A pair of ball bearings, 32 mm outside diameter, sits in an aluminium plate, with the top of the upper ring 5 mm below the plate's upper face. Something has to hold both outer rings down without play, and that is your part; 300 a year.

The plate has three M3 threads, 9 mm deep, on a 40 mm circle, and is solid to a radius of 24 mm beside them, but elsewhere only to 21 mm. Inside, a nut of 25 mm diameter turns on the bearings. Right above it turns a joint of the same diameter, which starts 1 mm above the plate. Neither may be touched.

In normal work the rings hardly pull. When the machine overruns, a shaft jerks them upward with as much as 8 kN. Splashes are possible.

To clamp without play, the part must press on the ring and not on the plate. Its nose is 5.8 mm long in a 5 mm recess, so the flange stands 0.8 mm clear and the screws' whole pull goes into the bearings.

The nose is 31.9 mm outside, to slip into the 32 mm seat. Its 27 mm bore leaves 1 mm all round the nut and the joint. The flange is 46 mm across and covers the screws without reaching past the plate's edge beside them.

The 8 kN jerk bends the flange between nose and screws, over 4 mm. Spread round the nose's edge, a 4 mm flange sees about 120 MPa on average, less than half the yield of 6061-T6, which leaves room for the higher stress near the screws. Nose, face and bore are turned in one chucking, so the ring is pressed squarely, and the three 3.4 mm holes are drilled in a jig.

The part in CadQuery (millimetres):

```python
"""Bearing retainer. From the outer ring at z = 0; it stands clear of the platform, so that its screws clamp the rings."""

import math
import cadquery as cq

PLATFORM_T = 18
BEARING_D = 32
BEARING_W = 9
LIP_D = 27
BEARING_Z = -14
STACK_TOP = BEARING_Z + 2 * BEARING_W
RETAINER_D, RETAINER_BORE, RETAINER_T, RETAINER_GAP, RETAINER_SCREW_R, RETAINER_ANGLES = 46, LIP_D, 4, 0.8, 20, (90, 210, 330)
RETAINER_H = PLATFORM_T / 2 - STACK_TOP + RETAINER_GAP + RETAINER_T
LEAD = 0.5  # chamfer of the flange's upper outer edge
CLEARANCE = {3: 3.4, 4: 4.5, 5: 5.5, 6: 6.6, 8: 9}


def polar(radius, *angles):
    return [(radius * math.cos(math.radians(a)), radius * math.sin(math.radians(a))) for a in angles]


RETAINER_BOLTS = polar(RETAINER_SCREW_R, *RETAINER_ANGLES)

r, nose, bore, under = RETAINER_D / 2, BEARING_D / 2 - 0.05, RETAINER_BORE / 2, RETAINER_H - RETAINER_T
retainer = (
    cq.Workplane("XZ")
    .polyline([(bore, 0), (nose, 0), (nose, under), (r, under), (r, RETAINER_H - LEAD), (r - LEAD, RETAINER_H), (bore, RETAINER_H)])
    .close()
    .revolve(360, (0, 0, 0), (0, 1, 0))
    .faces(">Z")
    .workplane(origin=(0, 0, RETAINER_H))
    .pushPoints(RETAINER_BOLTS)
    .hole(CLEARANCE[3])
)

result = retainer
```
